Please design the bottom of a 68 g toy drone. It stands the craft on the floor and houses the battery. Sizes in mm from floor and centre line; 50,000 a year.

- Upper body: hexagon 54.8 across flats, wall 1, joint 9.5 high; bosses for 1.4 x 4 screws at (±13, ±22.6).
- Cell 20 x 37 x 7.5, long side along y, needing 1 to swell; plugged connector beside it at (14, 0.75), 4.4 x 12.5 x 6.2, its leads coming from above at its -y end. Removed downward at every charge.
- Its door: 1.1 thick, flush, two tabs at y = ±9 on the -x side, M1.6 screw at (20, 0), kept on the door by a washer 3.2 x 0.4 above it.
- Video board above the cell on 1 mm tape, 1.6 holes at (-8.6, 1.5) and (8.6, 3).
- Four lamp boards 10 x 5 x 0.8, 22 out at ±30°, 150° and 210°, behind lenses 17 x 3.3 centred 9.4 high.
- Camera at -y: axis 8.5 high, block 6 x 6, 21.2 to 23.6 out, with a flat tail that runs back over the cell's end. The upper body carries it on a tongue 7 wide, 25.8 to 27.3 out, that hangs to 5 high.
- Folded arm tips come down on the diagonals, 21 to 28 out.

The cell must leave downward and the electronics sit above it, so the base is a tray with a bay let into it from below. It is injection moulded in ABS, parted at the upper joint. The cavity forms the bay and screw wells, the core the inside, and no slides are needed.

The bay is 38 x 20.6 mm and 8.5 mm high, which leaves the cell 1 mm to swell. A side pocket holds the connector behind a rib. The 1 mm roof keeps the cell off the video board, which two 1.4 mm pegs locate.

The sole hangs 4.4 mm above the floor on four hollow feet, set on the x and y axes so the arm tips pass between them. The door's screw works at every charge, so its boss has a 2.6 mm hole for a brass insert. Slotted posts hold the lamp boards and back the lenses. Eight lips inside the rim locate the upper body.

The part in build123d (millimetres):

```python
"""Base."""

import functools
import math
from build123d import *

WALL = 1
DRAFT, RIB_DRAFT = 1.0, 0.6
GAP = 0.1
FACE_ANGLES = (-90, -30, 30, 90, 150, 210)  # the six sides of the base
SCREW_CLEAR = 1.6
SCREW_WELL = 3.0


def polar(radius, angle):
    return radius * math.cos(math.radians(angle)), radius * math.sin(math.radians(angle))


BOARD_T = 0.8
RIM_SEAM = (27.4, 9.5)
RIM_BOTTOM = (27.1, 6.9)
RIDGE_BLEND = 0.8
SOLE, SOLE_T = (21.5, 4.4), 1.1
FLOOR_Z = SOLE[1] + SOLE_T
FEET, FOOT_D = [(0, -24.3), (27.8, 0), (0, 24.3), (-27.8, 0)], 5.4
LAMP_ANGLES = (-30, 30, 150, 210)
LENS_L = 17
LENS_H = 3.3
LENS_Z = 9.4
LENS_BACK = 25.3
LAMP_X = 22
LAMP_L = 10
LAMP_Z = 7
CAMERA_Z = 8.5
CAMERA_HOLE = 4.8
CAMERA_TAB = 7
CAMERA_FRONT, CAMERA_BARREL, CAMERA_BLOCK = 27, 3.4, (6, 2.4, 6)
BASE_SCREWS = [(x, y) for x in (-13, 13) for y in (-22.6, 22.6)]
LIPS = [(-90, 7), (-90, -7), (90, 7), (90, -7), (-30, 11.2), (30, -11.2), (150, 11.2), (210, -11.2)]  # side, and place along it
CELL_SIZE, CELL_SWELL = (20, 37, 7.5), 1  # 752035 pouch cell with the protection board at its end, and its room to swell
BAY_HALF = CELL_SIZE[1] / 2 + 0.5
CELL_BAY = [(-10.3, -BAY_HALF), (10.3, -BAY_HALF), (16.5, -7.2), (16.5, 7.2), (10.3, BAY_HALF), (-10.3, BAY_HALF)]  # with a side pocket for the plug
ROOF_Z = FLOOR_Z + CELL_SIZE[2] + CELL_SWELL
ROOF_FRONT, ROOF_REAR, POCKET_FRONT, BAY_END_Z = -11, 15, -5, 12.2  # the roof shields the cell from the video board, and is open beyond
ROOF_BEVEL = (1, 0.6)  # width and depth, where the rear right lamp's leads pass between the roof and the upper body
DOOR_LAP = 0.8
DOOR_SCREW_X = 20
DOOR_EAR = 4.6
DOOR_TABS = (-9, 9)
DOOR_TAB_W = 4
INSERT_HOLE = 2.6
INSERT_L = 3
KEEPER_D = 3.2
KEEPER_T = 0.4
INSERT_Z = FLOOR_Z + KEEPER_T
SOCKET_SIZE = (4.4, 8, 6.2)
SOCKET_AT = (14, -1.5)
WIFI_PEGS = [(-8.6, 1.5), (8.6, 3)]
PEG_D = 1.4
TAPE_SIZE = (12, 16, 1)
TAPE_Z = ROOF_Z + WALL
WIFI_Z = TAPE_Z + TAPE_SIZE[2]
UP = (Align.CENTER, Align.CENTER, Align.MIN)


def outline(corners):
    """A polygon; a corner's third number is its radius."""
    area = sum(a[0] * b[1] - a[1] * b[0] for a, b in zip(corners, corners[1:] + corners[:1]))
    with BuildSketch() as sketch:
        Polygon(*[c[:2] for c in (corners if area > 0 else corners[::-1])], align=None)
        for x, y, *radius in corners:
            if radius:
                fillet(sketch.vertices().sort_by_distance((x, y, 0))[0], radius[0])
    return sketch.sketch


def oblong(x0, x1, width, y=0):
    return outline([(x0, y - width / 2), (x1, y - width / 2), (x1, y + width / 2), (x0, y + width / 2)])


def hexagon(apothem, turn=0, x=0, radius=None):
    corners = [polar(apothem / math.cos(math.radians(30)), turn + 60 * k) for k in range(6)]
    return outline([(x + a, b, radius) if radius else (x + a, b) for a, b in corners])


def grown(sketch, amount):
    with BuildSketch() as larger:
        add(sketch)
        offset(amount=amount, kind=Kind.INTERSECTION)
    return larger.sketch


def prism(sketch, z0, z1, angle=0, true_at=None):
    """The sketch from z0 up to z1, narrowing upward by angle, and at its true size at z0 or true_at."""
    with BuildPart() as body:
        extrude(Pos(0, 0, z0) * sketch, z1 - z0, dir=(0, 0, 1))
        if angle:
            sides = [f for f in body.faces() if abs(f.normal_at().Z) < 0.5]
            draft(sides, Plane.XY.offset(z0 if true_at is None else true_at), angle)
    return body.part


def post(x, y, d, z0, z1, angle=0):
    """A round boss or core pin, d across at z0 and narrowing toward z1 by angle."""
    plane = Plane((x, y, z0), x_dir=(0.6, 0.8, 0), z_dir=(0, 0, 1 if z1 > z0 else -1))
    if angle:
        return Solid.make_cone(d / 2, d / 2 - abs(z1 - z0) * math.tan(math.radians(angle)), abs(z1 - z0), plane)
    return Solid.make_cylinder(d / 2, abs(z1 - z0), plane)


def turned(shape, angles):
    return [Rot(0, 0, a) * shape for a in angles]


def frustums(*levels, shape=hexagon):
    with BuildPart() as body:
        loft([Pos(0, 0, z) * shape(a) for a, z in levels], ruled=True)
    return body.part


def side_plane(angle, distance, z):
    """Faces out from the side at that angle; its x runs along the rim and its y up."""
    return Plane((*polar(distance, angle), z), x_dir=(*polar(1, angle + 90), 0), z_dir=(*polar(1, angle), 0))


def lens_outline(more=0):
    return outline([(x * (LENS_L / 2 + more), y * (LENS_H / 2 + more), 1.2) for x, y in ((-1, -1), (1, -1), (1, 1), (-1, 1))])


def lens_windows():
    with BuildPart() as windows:
        for angle in LAMP_ANGLES:
            extrude(side_plane(angle, LENS_BACK + 0.2, LENS_Z) * lens_outline(GAP / 2), 4)
    return windows.part


def camera_tab(more, back):
    """The tongue of the upper body that carries the camera."""
    half = CAMERA_TAB / 2 + more
    with BuildSketch() as face:
        Circle(half)
        add(oblong(-half, half, 3, 1.5))
    with BuildPart() as tab:
        extrude(side_plane(-90, back, CAMERA_Z) * face.sketch, RIM_SEAM[0] - 0.1 + 9 * more - back)
    return tab.part


def door_outline(more):
    with BuildSketch() as door:
        add(grown(outline(CELL_BAY), DOOR_LAP + more))
        with Locations((DOOR_SCREW_X - 3, 0)):
            SlotCenterToCenter(6, DOOR_EAR + 2 * more)
    return door.sketch


def base_rooms():
    """The inside of the base, the hollows of its feet, and room for the camera and the body's tongue."""
    block_y, front = CAMERA_FRONT - CAMERA_BARREL, Rot(0, 0, FACE_ANGLES[0])
    return [frustums((SOLE[0] - 0.1, FLOOR_Z), (RIM_BOTTOM[0] - WALL, RIM_BOTTOM[1] + 0.75), (RIM_SEAM[0] - WALL, RIM_SEAM[1])),
            *[post(x, y, FOOT_D - 2 * WALL - 0.7, 1.2, 8, -DRAFT) for x, y in FEET],
            front * prism(oblong(SOLE[0] - 1, block_y + 0.2, CAMERA_BLOCK[0] + 0.4), CAMERA_Z - CAMERA_BLOCK[2] / 2, 9),
            front * prism(oblong(block_y, RIM_SEAM[0] - 1, CAMERA_HOLE + 0.2), CAMERA_Z - CAMERA_HOLE / 2 - GAP, 9),
            camera_tab(GAP, RIM_SEAM[0] - 1.7)]


@functools.cache
def make_base():
    seam_z, bay = RIM_SEAM[1], outline(CELL_BAY)
    outside = frustums(SOLE, RIM_BOTTOM, RIM_SEAM, shape=functools.partial(hexagon, radius=RIDGE_BLEND))
    front, half = CAMERA_FRONT - CAMERA_BARREL + WALL + 0.2, CAMERA_BLOCK[0] / 2 + WALL + 0.2
    with BuildPart() as chin:  # covers the foot of the camera's block, and is rounded to stay behind the rim
        add(prism(outline([(-half, 2 - SOLE[0]), (-half, -front, WALL + 0.2), (half, -front, WALL + 0.2), (half, 2 - SOLE[0])]), SOLE[1], RIM_BOTTOM[1]))
        fillet(chin.edges().group_by(Axis.Z)[0].sort_by(Axis.Y)[:-1], WALL)
    with BuildPart() as holder:  # two slotted posts for a lamp board, which also back the lens
        for side in (1, -1):
            add(prism(oblong(LAMP_X - WALL - GAP, LENS_BACK - 0.05, 2, side * LAMP_L / 2), 5, 10.6, RIB_DRAFT, 10.6))
        add(prism(oblong(LAMP_X - GAP, LAMP_X + BOARD_T + GAP, LAMP_L + 2 * GAP), LAMP_Z, 12, -RIB_DRAFT), mode=Mode.SUBTRACT)
        add(frustums((SOLE[0], SOLE[1] + 0.4), (RIM_BOTTOM[0], RIM_BOTTOM[1] + 0.4), (RIM_BOTTOM[0], 12)).rotate(Axis.Z, 30), mode=Mode.INTERSECT)
    with BuildPart() as housing:  # round the cell bay
        add(prism(grown(bay, SOLE_T), FLOOR_Z - 0.1, ROOF_Z + WALL, RIB_DRAFT, ROOF_Z))
        roof = housing.faces().sort_by(Axis.Z)[-1]
        chamfer(roof.edges().sort_by_distance((*polar(LAMP_X, LAMP_ANGLES[1]), TAPE_Z))[0], *ROOF_BEVEL, reference=roof)
    with BuildPart() as base:
        add([outside, chin.part])
        with BuildPart(mode=Mode.PRIVATE) as foot:
            Cone(FOOT_D / 2 - 0.1, FOOT_D / 2 + 0.05, RIM_BOTTOM[1] + 0.3, align=UP)
            fillet(foot.edges().sort_by(Axis.Z)[0], 1)
        add([Pos(x, y) * foot.part for x, y in FEET])
        add(base_rooms(), mode=Mode.SUBTRACT)
        # Lips that locate the upper body, screw wells and lamp holders
        for angle, y in LIPS:
            lip = prism(oblong(RIM_SEAM[0] - 2 * WALL - 0.4, RIM_SEAM[0] - WALL - 0.4, 2.2, y), RIM_BOTTOM[1], seam_z + 1, RIB_DRAFT, seam_z + 1)
            add(turned(lip + prism(oblong(RIM_SEAM[0] - 2 * WALL, RIM_BOTTOM[0] - 0.3, 2, y), RIM_BOTTOM[1] + 0.2, seam_z), [angle]))
        for x, y in BASE_SCREWS:
            add(post(x, y, SCREW_WELL + 2 * WALL + 0.2, seam_z, SOLE[1], -DRAFT) & outside)
            add([post(x, y, SCREW_WELL, seam_z - 1, 3, -DRAFT), post(x, y, SCREW_CLEAR, 3, seam_z + 1)], mode=Mode.SUBTRACT)
        add(turned(holder.part, LAMP_ANGLES))
        add(lens_windows(), mode=Mode.SUBTRACT)
        # Cell bay, open downward, with the seat of the door
        add(housing.part)
        add(prism(door_outline(WALL + 0.15), FLOOR_Z - 0.1, FLOOR_Z + WALL))
        add(post(DOOR_SCREW_X, 0, 2 * INSERT_HOLE, FLOOR_Z, INSERT_Z + INSERT_L + 1.1 + SOLE_T, RIB_DRAFT))
        add([post(x, y, PEG_D, TAPE_Z, WIFI_Z + BOARD_T) for x, y in WIFI_PEGS])
        add([prism(bay, 3, ROOF_Z, RIB_DRAFT, ROOF_Z), prism(door_outline(0.15), 3, FLOOR_Z)], mode=Mode.SUBTRACT)
        add(prism(oblong(CELL_BAY[1][0] + 0.1, CELL_BAY[1][0] + 1.25, SOCKET_SIZE[1], SOCKET_AT[1]), FLOOR_Z + 0.5, ROOF_Z + 0.2, -RIB_DRAFT))  # parts cell and socket
        add([post(DOOR_SCREW_X, 0, KEEPER_D + 0.3, FLOOR_Z, INSERT_Z), post(DOOR_SCREW_X, 0, INSERT_HOLE, INSERT_Z, INSERT_Z + INSERT_L + 1.1, RIB_DRAFT)], mode=Mode.SUBTRACT)
        add([prism(slot, FLOOR_Z, ROOF_Z + 2, -RIB_DRAFT) for slot in tab_slots()], mode=Mode.SUBTRACT)
        add(bay_ends(), mode=Mode.SUBTRACT)
    return base.part


def tab_slots():
    return [oblong(CELL_BAY[0][0] - 3.4, CELL_BAY[0][0] + 0.4, DOOR_TAB_W + 0.6, y) for y in DOOR_TABS]


def bay_ends():
    """Where the bay has no roof: its ends stay clear of the upper body, and the front one passes the camera's tail and the socket with its leads."""
    x, end = CELL_BAY[1][0] + 1.5, BAY_HALF + 3
    front = outline([(-14, -end), (19, -end), (19, POCKET_FRONT), (x, POCKET_FRONT), (x, ROOF_FRONT), (-14, ROOF_FRONT)])
    return [prism(opening, BAY_END_Z, TAPE_Z + 1) for opening in (front, oblong(-14, 19, end - ROOF_REAR, (end + ROOF_REAR) / 2))]


result = make_base()
```
